- The pivot hub of a suspension arm. Four per robot, 4,000 a year.
- It swings a few degrees on a fixed 25 mm shaft, on two flanged plain bushes: 28 mm outside, 18.5 mm long under a 1.5 mm flange, one pressed in from each end.
- Datum: the outer face of the frame's wall. The shaft ends 45.8 mm out from it, where a washer keeps the arm on. The arm needs a little end play.
- The arm is a 12 mm steel plate with its inner face 16 mm from the datum. The boss stays in it for good; the plate's hole will be cut to suit.
- Worst load: 3.3 kN across the shaft together with a tilting couple of 60 Nm.
- Dusty floors, no regular greasing.

It is welded into the steel plate, so it is S235, turned from hollow bar.

The length is 42 mm. With two 1.5 mm flanges that makes 45, which leaves 0.8 mm of end play inside the 45.8. The tilting couple wants the bushes far apart, so the boss uses all the room. Their middles are 23.5 mm apart: 60 Nm gives 2.55 kN on each, and half the cross load adds 1.65. On 25 × 18.5 mm of bush that is 9 MPa, low for a PTFE-lined bush at this slow swing.

The outside is 40 mm, leaving a 6 mm wall round the 28 mm bore for the weld. Welding still pulls the bore out of shape, so it is turned undersize, and afterwards bored square to the arm and reamed to size. A reamer alone would follow the tilted hole. Chamfers of 0.5 mm lead the bushes in.

CAD program (build123d, mm):

```python
"""Rocker boss, with its bore as finished. Its inner end is at z = 0, 2 mm out from the wall's outer face, and z points away from the wall.
BOSS_X counts from the robot's middle, where that face is at 140."""

from functools import cache
from build123d import *

BOSS_X = (142, 184)
BOSS_D = 40
BUSH_D = 28


def outline(points, plane=Plane.XY):
    """A closed sketch; a point's third number rounds that corner."""
    with BuildSketch(plane) as sketch:
        Polygon(*[p[:2] for p in points], align=None)
        for x, y, r in (p for p in points if len(p) > 2):
            fillet(sketch.vertices().sort_by_distance((x, y, 0))[0], r)
    return sketch.sketch


def turned(profile):
    """The half section (radius, height) of a round piece."""
    return outline(profile, Plane.XZ)


def chamfered(points, *corners, size=0.5):
    """A half section with these corners, given by their place in the list, broken at 45 degrees."""
    result = []
    for k, p in enumerate(points):
        near = (points[k - 1], points[(k + 1) % len(points)])
        result += [tuple(Vector(p) + (Vector(q) - Vector(p)).normalized() * size)[:2] for q in near] if k in corners else [p]
    return [(round(r, 4), round(z, 4)) for r, z in result]


def boss_section(stock=0):
    length, bore = BOSS_X[1] - BOSS_X[0], BUSH_D / 2 - stock
    return chamfered(chamfered([(bore, 0), (BOSS_D / 2, 0), (BOSS_D / 2, length), (bore, length)], 1, 2), 0, 5, size=0.5 + stock)


@cache
def make_rocker_boss():
    with BuildPart() as boss:
        revolve(turned(boss_section()), Axis.Z)
    return boss.part


result = make_rocker_boss()
```
